The idler wheels of a track are drawn back by a threaded stud on each side. This lug is the fixed point that the stud's nut pulls against. Datum: outer face of the aluminium side bracket, at the idler's nominal axis.

- The M8 stud runs fore and aft, 10 mm out from the bracket's face, at axle height.
- The sliding block that carries it comes back to 56 mm behind the datum.
- With the block fully forward, the stud's end is 82 mm behind the datum and must still fill the nut.
- The locknut is 13 mm across flats and 9.2 mm high, and sits behind the lug.
- Pull: 2.2 kN forward, at the front drive's peak torque going ahead.
- Salt water and sand; 48 a year.

Between the block at 56 mm and the stud's end at 82 mm there are 26 mm for lug and nut. The lug stands from 60 to 70 mm and the nut ends at 79 mm, so both limits keep a few millimetres.

It is a plain block of 6061-T6 plate, 24 x 40 x 10 mm, laser-cut and welded to the bracket. The pull acts 10 mm from the root: 22 N m on a section of 40 x 10² / 6 = 667 mm³ gives 33 MPa, against 110 for the weld zone.

The weld must stay clear of block and nut. The block, 26 mm high, stops 4 mm from the lug's front, and the nut's corners pass 2.5 mm from the bracket, so a bead along the middle would foul both. A 5 mm fillet therefore runs round each end and only 6 mm in along front and back; the middle 28 mm stays bare. With a throat of 3.5 mm this weld has a section modulus of 537 mm³ and an area of 154 mm²: 41 MPa in bending and 14 in shear, 43 together.

The hole is drilled to 9 mm, so the stud can find its own line after welding. The lug rises 14 mm beyond the stud's axis, which leaves 9.5 mm of metal over the hole and a full seat for the nut.

The model, in CadQuery:

```python
"""Tension lug.

The origin is on the stud's axis in the lug's front face: 60 mm behind the brief's datum and 10 mm out from the bracket.
x points away from the bracket, z aft.
"""

import cadquery as cq

BLOCK_T = 20
TENSION_LUG_W = 40
TENSION_LUG_H = 24
TENSION_LUG_T = 10
TENSION_LUG_HOLE_D = 9

result = (
    cq.Workplane("XY")
    .center((TENSION_LUG_H - BLOCK_T) / 2, 0)
    .rect(TENSION_LUG_H, TENSION_LUG_W)
    .extrude(TENSION_LUG_T)
    .faces(">Z")
    .workplane(origin=(0, 0, TENSION_LUG_T))
    .hole(TENSION_LUG_HOLE_D)
)
```
